Behind the drone's window we want one tidy dark front that hides the wiring, holds the camera and frames four lamps. It sits in dry air and carries only the 12 g camera, plus knocks. Make 5,000 a year.

Take depths forward from the hull's front face, x and z from the window's centre.
- Metal carrier: its middle web has its front at 3 mm and M2 threads at x ±16.5, z ±17.5.
- Lamp boards: front at 12 mm. LEDs 8 mm across at x ±34, z ±10.3; their bodies end at 14.6 mm.
- Camera: board 25 x 25, from 6.5 to 8.1 mm, holes at ±10.5 both ways. Its lens is 14 mm across and ends at 28.5 mm.
- Window: its inside is a barrel of radius 35.6 about a line 5.5 mm behind the hull's face, bowed back in plan at about radius 465; clear width 80 mm at the front, 85.5 mm at 22 mm, more behind; clear height 49 mm between its top and bottom walls.

One moulding can be mask, camera mount and lamp surrounds together. Black polycarbonate takes the lamps' warmth and reflects little light back off the window.

The base is a plate of 85 x 45 mm, 1.5 mm thick, at 14.6 mm. A box of 41 x 43 mm rises from it to 22 mm, just inside the window's curve, and makes room for the camera. The lens passes a 15 mm hole with 0.5 mm of clearance all round.

Four round cups, about 16 mm across, open forward round the LEDs. Their feet stop 2 mm above the boards and leave 0.35 mm round each LED, so the plate never presses on them. The window's sides set the cups' size: at 22 mm they measure 83.8 mm across in a clear 85.5 mm. That leaves 0.8 mm a side, of which the play of the carrier's, the window's and this part's screws (0.2 + 0.2 + 0.1 mm) can use up 0.5 mm. Cups of 17 mm would leave only 0.3 mm, less than that play.

Four legs stand on the carrier's web at 3 mm. M2 x 16 screws seat in wells at 16.5 mm and reach 2.5 mm into the web. The wells' bosses start at 14.6 mm, level with the plate's back; from 15 mm they would leave a groove under 0.2 mm wide between each leg and the box, too thin for the mould's steel. The camera hangs from four bosses that end at 8.1 mm, screwed from behind, so lens and hole are located by the same piece.

CAD program (CadQuery, mm):

```python
"""Faceplate. Black mask with a raised box for the camera and four lamp cups; z counts forward from the hull's face, and y is the brief's z, counted downward."""

import math
import cadquery as cq

DRAFT = 0.6
CARRIER_WALL = 3
CARRIER_WING = 10.4
LAMP_X, LAMP_Z, LED_D, CUP_D = 34, 10.3, 8, 16
LAMP_BOARD = (18, 44, 1.6)
FACE_SIZE, FACE_BACK, FACE_WALL, FACE_FRONT = (85, 45), 14.6, 1.5, 22
FACE_BOX, FACE_SCREW = (41, 43), (16.5, 17.5)
CAMERA_BOARD = (25, 1.6)
CAMERA_SCREW = 10.5
CAMERA_BACK = 6.5
LENS_D = 14


def tan(angle):
    return math.tan(math.radians(angle))


def corners(x, y):
    return [(-x, -y), (x, -y), (-x, y), (x, y)]


def block(width, height, radius, depth, taper):
    """A drafted block with rounded corners, standing on the back of the face."""
    profile = cq.Sketch().rect(width, height).vertices().fillet(radius)
    return cq.Workplane("XY", origin=(0, 0, FACE_BACK)).placeSketch(profile).extrude(depth, taper=taper)


def cone(places, z0, r0, z1, r1):
    """Upright, drafted pins or bosses."""
    bottom, top = (r0, r1) if z0 < z1 else (r1, r0)
    pin = cq.Solid.makeCone(bottom, top, abs(z1 - z0), cq.Vector(0, 0, min(z0, z1)))
    return cq.Workplane("XY").pushPoints(places).eachpoint(lambda loc: pin.moved(loc))


def drafted(places, z0, radius, z1, draft=DRAFT):
    """Pins that have this radius at z0 and widen toward z1."""
    return cone(places, z0, radius, z1, radius + abs(z1 - z0) * tan(draft))


FACE_SEAT = 16.5  # under the heads of its screws

cups = corners(LAMP_X, LAMP_Z)
screws = corners(*FACE_SCREW)
camera_screws = corners(CAMERA_SCREW, CAMERA_SCREW)
cup_back = CARRIER_WING + LAMP_BOARD[2] + 2

face = (
    block(*FACE_SIZE, 7, FACE_WALL, 1)
    .union(block(*FACE_BOX, 4, FACE_FRONT - FACE_BACK, 3))
    .faces(">Z")
    .edges()
    .fillet(1)
    .cut(block(FACE_BOX[0] - 2 * FACE_WALL, FACE_BOX[1] - 2 * FACE_WALL, 2.5, FACE_FRONT - FACE_BACK - FACE_WALL, 3))
    .union(drafted(cups, FACE_FRONT, CUP_D / 2 - 0.1, FACE_BACK, 1))
    .union(cone(cups, FACE_BACK, LED_D / 2 + 2.2, cup_back, LED_D / 2 + 1.4))
)

cup = (
    cq.Workplane("XZ")
    .polyline(
        [
            (0, cup_back - 1),
            (LED_D / 2 + 0.3, cup_back - 1),
            (LED_D / 2 + 0.4, cup_back + 1),
            (CUP_D / 2 - 1.7, FACE_BACK + 2.2),
            (CUP_D / 2 - 1.3, FACE_FRONT + 1),
            (0, FACE_FRONT + 1),
        ]
    )
    .close()
    .revolve(360, (0, 0, 0), (0, 1, 0))
)
for x, y in cups:
    face = face.cut(cup.translate((x, y, 0)))
face = face.cut(cq.Workplane("XY").circle(LENS_D / 2 + 0.5).extrude(1.5 * FACE_FRONT, both=True))

# Legs down to the carrier, and bosses for the camera
face = (
    face.union(drafted(screws, CARRIER_WALL, 2.2, FACE_FRONT - 1))
    .union(drafted(screws, FACE_BACK, 3.1, FACE_FRONT - 1))  # leaves no groove between leg and box
    .cut(drafted(screws, FACE_SEAT, 2.1, FACE_FRONT + 1))
    .cut(cone(screws, 0, 1.28, FACE_FRONT, 1.06))
    .union(drafted(camera_screws, CAMERA_BACK + CAMERA_BOARD[1], 2.25, FACE_FRONT - 1))
    .cut(cone(camera_screws, CAMERA_BACK, 0.98, FACE_FRONT - FACE_WALL, 0.84))
)

result = face
```
